- The backbone of a robot hand's palm: it carries four finger modules. 200 a year.
- Datum: wrist axis, z from the wrist face, y toward the palm; mm.
- Modules seat on plane y −3.5, from the back. Each is 19.6 wide, and the long edges of its seat are chamfered by 1.2. Knuckles: x −33, −11, 11, 33; z 114.5, 118, 115, 111.5; fanned outward 3, 1, 1, 3°. From each knuckle (x, z): M2 threads (4.4, −13.2), (−4.2, −30.5); 2 mm pin (0.6, −13.2); a rope knot to reach at (−4.8, −22).
- Wrist base, top z 10.3: M3 screws (x, y) (24.5, −12), (24, 3.5); 2 mm pin (25.5, −6.5).
- Thumb post, also on y −3.5: M2.5 threads (x, z) (−22, 66), (−22, 71.5).
- M2 screws (x, z): palm cover (−25, 97), (21, 96), (−2, 60), (23.4, 20); board pillars (−16.6, 77), (23.8, 74), (23.8, 40.5).
- Back covers: M2 screws along x at x ±45, y −15.5, z 85.8 and 91.6.
- Load: 147 N along y, 27 beyond the knuckles.

All four modules seat on one plane, so the frame is a plate. It is milled from 7075-T6 in one piece, which keeps the fingers true to each other.

The plate is 3.5 mm thick, and 5.5 mm across the band where the fingers bend it most. The modules' screw heads sink into it. A window of 10.6 × 8.8 mm at each drum reaches the rope's knot.

One leg runs down to the wrist, and the thumb's post holds the other side. A flat leg would bend easily, so a 2 mm web stands on edge along it, 20 mm deep at z 30. There the load gives 147 N × 112 mm = 16.5 N m. Even if the web took all of it alone, its stress would be 16.5 N m / 133 mm³ = 124 MPa, well inside what 7075-T6 bears.

The foot is 5.5 mm thick for the M3 threads. Ears that stand back at both sides, 2.7 mm thick, take the back covers' screws. With a plain inside corner at x ±42.3, y −3.5, each would hang on the plate by a neck 0.34 mm thick and 12.4 mm long, which bends for good at 500 MPa × 0.24 mm³ / 12 mm = 10 N on its screws. So this corner is filled at 45°, 1.2 mm along each face, over the ear's whole height. The neck is 1.1 mm thick and bears 500 MPa × 2.5 mm³ / 12 mm = 104 N, and the modules' chamfered edges clear the filling by 0.25 mm.

CAD program (build123d, mm):

```python
"""Frame."""

import math
from collections import namedtuple
from build123d import *

Hole = namedtuple("Hole", "kind at way d depth pitch corner", defaults=(0, None))  # pitch: of a fine thread; corner: of a hexagon
PALMAR = (0, 1, 0)
DORSAL = (0, -1, 0)
UP = (0, 0, 1)
PITCH = {1.6: 0.35, 2: 0.4, 2.5: 0.45, 3: 0.5}  # ISO 261, coarse
CLEAR = {1.6: 1.8, 2: 2.2, 2.5: 2.7, 3: 3.4}  # ISO 273 clearance holes
FAR = 60  # a cut that goes right through
DOWEL_SEAT = 2.03
LEAD_IN = 0.3  # chamfer at the mouth of each seat
FINGERS = {"index": 114.5, "middle": 118, "ring": 115, "little": 111.5}  # height of each knuckle
FINGER_PITCH, FINGER_FAN, KNUCKLE_Y = 22, 2, -15
LARGE_R = 2.4
HOUSING_HALF = 9.8
HOUSING_FACE = 11.5
HOUSING_BROW = -10.4
DRUM_Z = -22
HOUSING_SCREWS = [(4.4, -13.2), (-4.2, -30.5)]
HOUSING_DOWEL = (0.6, -13.2)
WRIST_TOP = 10.3
PANEL_SIDE = -15.5
SIDE_SCREW_Y = PANEL_SIDE
PANEL_SCREW_Z = 91.6
SHELL_SCREW_Z = 85.8
HEAD_RECESS = 4.2
HEAD_DEPTH = 2.1
FRAME_SCREWS = [(24.5, -12), (24, 3.5)]
WRIST_DOWELS = [(-22, -1.5), (25.5, -6.5)]
FRAME_Y, FRAME_T = KNUCKLE_Y + HOUSING_FACE, 3.5
FRAME_HALF, FRAME_EAR, FRAME_LOW, EAR_Y, EAR_Z = 41, (42.3, 45), 58, -18.3, (82.6, 95)
FRAME_CORNER = [(36.2, 0), (40.8, -1.7), (43.6, -4.2), (44.8, -7.5), (45, -10)]  # follows the palm cover's inside
EAR_FILL = 1.2  # at 45 degrees in each ear's inside corner, which lies close to that outside. The housings' chamfers clear it
FRAME_WINDOWS = [(-11.5, 4, 62, 80.5), (7, 19.5, 62, 78)]
DRUM_WINDOW = (-7.6, 3, DRUM_Z - 4.4, DRUM_Z + 4.4)  # between each housing's screws: the rope's knot is reached through it
LEG_X, LEG_FOOT, LEG_TOP = (21, 28.6), (EAR_Y, 6.5), 15.8
WEB_T, WEB_Y, WEB_Z = 2, -13.5, (30, 66, 78)  # it stands on edge through the leg, beside the little finger's motor: from and to where it has that depth, and its end
RIB_Z = (56, 76)  # on the leg's other side: where it begins to fall, and its end
BEAM_T, BEAM = 2, [(-31, 67.5), (32, 67.5), (32, 80, 3), (27, 90.5, 3), (-26.5, 90.5, 3), (-31, 79, 3)]  # the plate is thicker where the fingers bend it most
POST_SCREWS = [(-22, 66), (-22, 71.5)]
PALM_SCREWS = [(-25, 97), (21, 96), (-2, 60), (23.4, 20)]
COVER_BROW = 91.5
STANDOFFS = [(-16.6, 77), (23.8, 74), (23.8, 40.5)]


def spot(axis, along, a, b):
    return Vector({"X": (along, a, b), "Y": (a, along, b), "Z": (a, b, along)}[axis])


def outline(axis, along, corners):
    """A closed sketch across an axis, from corners (a, b) or (a, b, radius)."""
    points, ends, edges = [spot(axis, along, *c[:2]) for c in corners], [], []
    for k, (corner, p) in enumerate(zip(corners, points)):
        back, on = (points[k - 1] - p).normalized(), (points[(k + 1) % len(points)] - p).normalized()
        r, half = corner[2] if len(corner) > 2 else 0, math.radians(back.get_angle(on)) / 2
        reach = r / math.tan(half)
        ends.append((p + back * reach, p + (back + on).normalized() * (r / math.sin(half) - r) if r else None, p + on * reach))
    for k, (start, middle, end) in enumerate(ends):
        if (start - ends[k - 1][2]).length > 1e-6:
            edges.append(Edge.make_line(ends[k - 1][2], start))
        if middle is not None:
            edges.append(Edge.make_three_point_arc(start, middle, end))
    return Face(Wire(edges))


def oblong(a0, a1, b0, b1, r=0):
    return [(a0, b0, r), (a1, b0, r), (a1, b1, r), (a0, b1, r)]


def mirrored(half):
    return [*half, *((-c[0], *c[1:]) for c in reversed(half))]


def hexagon(across, r=0, a=0, b=0):
    corner = across / math.sqrt(3)
    return [(a + corner * math.cos(k * math.pi / 3), b + corner * math.sin(k * math.pi / 3), r) for k in range(6)]


def prism(axis, start, end, corners):
    return Solid.extrude(outline(axis, start, corners), spot(axis, end - start, 0, 0))


def pad(axis, start, end, corners, mode=Mode.ADD):
    extrude(outline(axis, start, corners), abs(end - start), dir=spot(axis, math.copysign(1, end - start), 0, 0), mode=mode)


def pocket(axis, start, end, corners):
    pad(axis, start, end, corners, Mode.SUBTRACT)


def trim(axis, corners):
    pad(axis, -3 * FAR, 3 * FAR, corners, Mode.INTERSECT)


def hole_profile(hole):
    """(radius, depth) down a hole. Tapped and reamed holes have their pilot and its point below them."""
    r, point = hole.d / 2, math.tan(math.radians(31))
    if hole.kind == "sink":
        return [(r, -hole.depth), (r, 0), (r - (deep := 2 * LEAD_IN if hole.depth < 0.1 else r - 0.5), deep), (0, deep)]
    if hole.kind == "tap":
        pitch = hole.pitch or PITCH[hole.d]
        core, deep = r - pitch / 2, hole.depth + 2 * pitch
        return [(r, 0), (r, hole.depth), (core, hole.depth), (core, deep), (0, deep + core * point)]
    if hole.kind == "dowel":
        return [(r, 0), (r, hole.depth), (r - 0.1, hole.depth), (r - 0.1, hole.depth + 0.6), (0, hole.depth + 0.6 + (r - 0.1) * point)]
    return [(r, 0), (r, hole.depth), (0, hole.depth + (r * point if hole.kind == "drill" else 0))]


def drill(holes):
    """Kinds: drill, flat (flat-bottomed), sink (90 degrees), tap, nut (tapped through), ream (through), dowel (reamed, blind), seat (reamed in a deeper hole), bore, hex (broached)."""
    for hole in holes:
        profile = hole_profile(hole)
        cutter = prism("Z", 0, hole.depth, hexagon(hole.d)) if hole.kind == "hex" else Solid.revolve(outline("Y", 0, [(0, profile[0][1]), *profile]), 360, Axis.Z)
        add(Plane(hole.at, x_dir=hole.corner, z_dir=hole.way) * cutter, mode=Mode.SUBTRACT)


def lead_in(hole, both=False):
    """The hole with a chamfer at its mouth, or at both ends."""
    ends = [(hole.at, hole.way), (tuple(a + w * hole.depth for a, w in zip(hole.at, hole.way)), tuple(-w for w in hole.way))]
    return [hole, *(Hole("sink", at, way, hole.d + 2 * LEAD_IN, 0.02) for at, way in ends[:1 + both])]


def point(place, p=(0, 0, 0)):
    return tuple(round(v, 4) for v in (place * Pos(*p)).position)


def knuckle_place(k):
    return Pos(FINGER_PITCH * (k - 1.5), KNUCKLE_Y, list(FINGERS.values())[k]) * Rot(0, FINGER_FAN * (k - 1.5), 0)


KNUCKLES = [knuckle_place(k) for k in range(4)]


def knuckle_line(drop=0):
    """(x, z) along the brows of the four drive housings, from the thumb's side to the other."""
    line = [point(place, (side * (HOUSING_HALF - 0.5), 0, HOUSING_BROW - drop))[::2] for place in KNUCKLES for side in (-1, 1)]
    return [(-FAR, line[0][1]), *line, (FAR, line[-1][1])]


FRAME_FACE = FRAME_Y + FRAME_T
BEAM_FACE = FRAME_FACE + BEAM_T


def frame_face(z):
    return BEAM_FACE if BEAM[0][1] < z < COVER_BROW else FRAME_FACE


FRAME_HOUSING_SCREWS = [point(place, (x, 0, z))[::2] for place in KNUCKLES for x, z in HOUSING_SCREWS]
FRAME_DOWELS = [point(place, (HOUSING_DOWEL[0], 0, HOUSING_DOWEL[1]))[::2] for place in KNUCKLES]
FRAME_HOLES = ([hole for x, z in FRAME_HOUSING_SCREWS for hole in (Hole("flat", (x, BEAM_FACE, z), DORSAL, HEAD_RECESS, BEAM_T + HEAD_DEPTH), Hole("drill", (x, FRAME_FACE, z), DORSAL, CLEAR[2], FRAME_T))]
               + [hole for x, z in FRAME_DOWELS for hole in lead_in(Hole("ream", (x, FRAME_Y, z), PALMAR, DOWEL_SEAT, FRAME_T))]
               + [hole for x, z in POST_SCREWS for hole in (Hole("flat", (x, BEAM_FACE, z), DORSAL, 5, BEAM_T), Hole("drill", (x, FRAME_FACE, z), DORSAL, CLEAR[2.5], FRAME_T))]
               + [Hole("nut", (x, frame_face(z), z), DORSAL, 2, frame_face(z) - FRAME_Y) for x, z in PALM_SCREWS + STANDOFFS]
               + [Hole("nut", (side * FRAME_EAR[1], SIDE_SCREW_Y, z), (-side, 0, 0), 2, FRAME_EAR[1] - FRAME_EAR[0]) for side in (-1, 1) for z in (SHELL_SCREW_Z, PANEL_SCREW_Z)]
               + [Hole("nut", (*at, WRIST_TOP), UP, 3, LEG_TOP - WRIST_TOP) for at in FRAME_SCREWS] + lead_in(Hole("dowel", (*WRIST_DOWELS[1], WRIST_TOP), UP, DOWEL_SEAT, 3.2)))
holes = FRAME_HOLES

(x0, x1), (inner, outer), (back, front), beam = LEG_X, FRAME_EAR, LEG_FOOT, BEAM[0][1]
with BuildPart() as frame:
    pad("Z", WRIST_TOP, 2 * FAR, mirrored([*FRAME_CORNER, (outer, EAR_Y), (inner, EAR_Y), (inner, FRAME_Y - EAR_FILL), (inner - EAR_FILL, FRAME_Y)]))
    pocket("X", -FAR, FAR, oblong(-FAR, FRAME_Y, EAR_Z[1], 3 * FAR))
    pad("Y", FRAME_FACE, BEAM_FACE, [BEAM[0], (x1 - WEB_T, beam, LARGE_R), (x1 - WEB_T, RIB_Z[0]), (x1, RIB_Z[0]), (x1, beam, LARGE_R), *BEAM[1:]])
    trim("Y", [*knuckle_line(0.1), (FAR, EAR_Z[0]), (FRAME_HALF, EAR_Z[0], 3), (x1, FRAME_LOW, 10), (x1, WRIST_TOP), (x0, WRIST_TOP), (x0, FRAME_LOW, 4),
               (POST_SCREWS[0][0] - 4, FRAME_LOW, 3), (POST_SCREWS[0][0] - 4, 74, 4), (-FRAME_HALF, EAR_Z[0], 3), (-FAR, EAR_Z[0])])
    pad("X", x1 - WEB_T, x1, [(back, WRIST_TOP), (front, WRIST_TOP), (front, RIB_Z[0]), (BEAM_FACE, RIB_Z[1]), (FRAME_Y, WEB_Z[2]), (WEB_Y, WEB_Z[1]), (WEB_Y, WEB_Z[0]), (back, LEG_TOP + 4)])
    pad("Y", back, front, [(x0, WRIST_TOP), (x1, WRIST_TOP), (x1, LEG_TOP + LARGE_R), (x1 - WEB_T, LEG_TOP + LARGE_R), (x1 - WEB_T, LEG_TOP, LARGE_R), (x0, LEG_TOP)])  # the foot
    for window in FRAME_WINDOWS:
        pocket("Y", -FAR, FAR, oblong(*window, LARGE_R))
    add([place * prism("Y", HOUSING_FACE, FAR, oblong(*DRUM_WINDOW, LARGE_R)) for place in KNUCKLES], mode=Mode.SUBTRACT)
    drill(holes)

result = frame.part
```
